Removable steel panels close a cabinet. Each weighs up to 5 kg and stands on two of these supports, which also locate its lower edge; two screws hold the top.

The support stands in a 5.1 mm hole in the 2 mm upper wall of a closed frame tube. Take the tube's top as datum. The panel's lower flange is 1.5 mm thick and 15 mm deep from the panel's face, with its underside to sit 2 mm above the tube. It has a 6 mm hole, 8.5 mm in from the face. To remove the panel, a person tips its top outward by 1.5° to 2.1°, depending on the panel's height, lifts it 9 mm and draws it away.

The support can't be reached from inside the tube. It is painted with the frame. We need 180 a year.

Each support carries about 25 N, so handling decides the shape. I turn it from S235 bar, which welds to the frame.

A stub of 5 mm diameter and 2 mm length fills the tube wall and locates the pin for welding from outside. Above it a shoulder of 10 mm diameter and 2 mm height sets the panel's gap. With its axis 8.5 mm in, the shoulder reaches from 3.5 to 13.5 mm behind the face, so it lies wholly under the 15 mm flange.

The pin above the shoulder is 5 mm in diameter. In the 6 mm hole this leaves room for paint and for the tipping panel. It rises 8 mm, so the 9 mm lift frees it. The last 2 mm taper to 3 mm, which helps the hole find the pin when nobody can see it.

CAD program (FreeCAD, mm):

```python
"""Panel pin."""

import FreeCAD as App
import Part
from FreeCAD import Vector

GAP = 2
TUBE_WALL = 2
PANEL_PIN = (5, 12)
PANEL_PIN_SHOULDER = 10


def make_panel_pin():
    """Its shoulder carries the panel at the height where its upper holes meet their screws.
    z = 0 is the stub's lower end, 2 mm below the tube's top."""
    (d, length), seat = PANEL_PIN, TUBE_WALL + GAP
    pin = Part.makeCylinder(d / 2, length - 2)
    shoulder = Part.makeCylinder(PANEL_PIN_SHOULDER / 2, seat - TUBE_WALL, Vector(0, 0, TUBE_WALL))
    tip = Part.makeCone(d / 2, (d - 2) / 2, 2, Vector(0, 0, length - 2))
    return pin.multiFuse([shoulder, tip]).removeSplitter()


result = make_panel_pin()
Part.show(result)
```
